Each of the two thrusters on a toy boat has its motor in a dry pod, and the motor's shaft comes out into the water. Design the seal between them; we need 100,000 a year.

1. The shaft is plain steel, 1.0 mm in diameter. It turns both ways at about 6,300 rpm.
2. The pocket is 4.5 mm in diameter and 2.2 mm deep, measured from the motor's front face. The shaft leaves through a 1.3 mm hole in the pocket's floor, on the water side.
3. A nose 2.5 mm across on the motor stands 0.5 mm into the pocket and can back the seal.
4. It holds against 1 m of water, about 10 kPa, with grease packed in at assembly.
5. The motor has little to spare: drag must stay under 0.1 mN m.
6. It goes in from the motor's side, before the motor.

With so little torque available, the seal must touch the shaft lightly and let the water do the pressing. That points to a soft lip, moulded in silicone.

The section is a cup, open toward the water. Its outside is 4.8 mm, squeezed into the 4.5 mm pocket, so it seals there without adhesive. Its length of 1.7 mm fills the space between the motor's nose and the pocket's floor.

The bore narrows from 1.4 mm at the back to 0.8 mm at the lip, 0.2 mm under the shaft. Only the lip rubs. A groove 1.15 mm deep separates it from the outer wall, so squeeze from the pocket hardly reaches it. Water in the groove pushes the lip inward, and the groove also holds grease.

The lip ends 0.2 mm short of the rim, clear of the pocket's floor. Drag is expected near 0.05 mN m and is to be measured.

The part in build123d (millimetres):

```python
"""Shaft seal. A cup with a soft lip, which points to the water (+z) and is pressed on by it. The motor's nose backs it at z = 0."""

from build123d import *

PLAY = 0.2  # how far the lip stops short of the rim, to stay clear of the pocket's floor
SEAL_D, SEAL_L, SEAL_WALL, SEAL_MOUTH, SEAL_LIP = 4.8, 1.7, 0.55, 1.4, 0.8  # lip seal, packed with grease

outer, mouth, lip = SEAL_D / 2, SEAL_MOUTH / 2, SEAL_LIP / 2
with BuildPart() as seal:
    with BuildSketch(Plane.XZ):
        Polygon(
            (mouth, 0), (outer, 0), (outer, SEAL_L - 0.5), (outer - 0.25, SEAL_L), (outer - SEAL_WALL - 0.1, SEAL_L), (outer - SEAL_WALL - 0.1, SEAL_WALL),
            (mouth + SEAL_WALL - 0.1, SEAL_WALL), (lip + SEAL_WALL, SEAL_L - PLAY), (lip, SEAL_L - PLAY),
            align=None,
        )
    revolve(axis=Axis.Z)

result = seal.part
```
